Design the foot pedal for the parking brake of a 98 kg hospital trolley: pressing its left or right end locks or frees the wheels. It sits on the front end of a 14 mm shaft with two flats 10 mm apart and an M5 thread in the end. The shaft runs fore and aft, 73 mm above the floor, and the pedal rocks from 25 degrees one way to 13 degrees the other. A 9.5 mm stiffening bar, reaching 84 mm to each side and with the same hole for the shaft's flats, will be welded to its rear face. The wheels' inner faces are 182 mm either side of the shaft. An 800 N foot may stand on either end; floors are mopped wet. 150 a year are needed.

One laser-cut blank of 4 mm S355 makes an upright web and two treads folded forward from it. That gives a broad place for a shoe at each end without a mould or a casting. Bare S355 would rust on wet floors, so the pedal is nickel-plated once the bar is welded on.

Each tread is 50 mm wide, reaches 38 mm forward and ends 108 mm from the shaft. At 25 degrees the lower end still clears the floor by about 16 mm. Slots 4 mm wide beside each fold let it bend without tearing the web. The front corners have a 12 mm radius for ankles and mops.

With 800 N on the middle of a tread, the fold sees 800 x 21/133 = 126 MPa, against 355. On the very front edge, which a foot will find, it is 800 x 36/133 = 217 MPa. That load sets the sheet's thickness: in 3.04 mm it would bring the fold to 379 MPa, and the tread would bend.

The hole copies the shaft's flats with 0.12 mm clearance a side, so torque does not rest on the screw. It needs the bar's hole as well: 800 N at 83 mm is 66 N m, which presses on half of each flat with nearly 700 MPa in the web's 4 mm alone, but with about 205 MPa once the bar shares it. The shaft's designer is asked to lengthen its front end by 0.96 mm over what a 3.04 mm web needs, so that the flats fill the hole to 0.2 mm short of the web's front face.

The model, in CadQuery:

```python
"""Pedal. x along the pedal, z toward the foot."""

import math

import cadquery as cq

SIDES = (-1, 1)                         # the pedal's two ends
THICK_SHEET = 4                         # bears a foot on a tread's front edge
PEDAL_HALF, PEDAL_WEB, TREAD, TREAD_R = 108, 32, (50, 38), 12
PEDAL_SHAFT, PEDAL_FLATS = 14, 10


def shaft_hole():
    """For the pedal shaft's two flats."""
    return (
        cq.Sketch()
        .circle(PEDAL_SHAFT / 2 + 0.12)
        .rect(2 * PEDAL_SHAFT, PEDAL_FLATS + 0.24, mode="i")
    )


def pedal_web():
    """The pedal's upright part; the treads are folded from its two level edges."""
    inner, bend = PEDAL_HALF - TREAD[0], -THICK_SHEET
    half = [(14, PEDAL_WEB / 2), (inner - 14, 1), (inner - 4, 1), (inner - 4, bend - 3), (inner, bend - 3), (inner, bend),
            (PEDAL_HALF, bend), (PEDAL_HALF, bend - 10), (14, -PEDAL_WEB / 2 - 2)]
    hole = cq.Workplane("XY").placeSketch(shaft_hole()).extrude(THICK_SHEET)
    return (
        cq.Workplane("XY")
        .polyline(half + [(-x, y) for x, y in reversed(half)])
        .close()
        .extrude(THICK_SHEET)
        .edges("|Z")
        .filter(lambda e: abs(e.Center().x) < 15)
        .fillet(30)
        .edges("|Z")
        .filter(lambda e: abs(e.Center().x) > PEDAL_HALF - 1 and e.Center().y < bend - 1)
        .fillet(5)
        .cut(hole)
    )


pedal, t = pedal_web(), THICK_SHEET
s = math.sqrt(0.5)
for side in SIDES:
    tread = (
        cq.Workplane("YZ", origin=(side * (PEDAL_HALF - TREAD[0] / 2), 0, 0))
        .moveTo(-t, 0)
        .threePointArc((-t + 2 * t * s, 2 * t - 2 * t * s), (t, 2 * t))
        .lineTo(t, TREAD[1])
        .lineTo(0, TREAD[1])
        .lineTo(0, 2 * t)
        .threePointArc((-t + t * s, 2 * t - t * s), (-t, t))
        .close()
        .extrude(TREAD[0] / 2, both=True)
    )
    pedal = pedal.union(tread)
pedal = pedal.edges("|Y and >Z").fillet(TREAD_R)

result = pedal
```
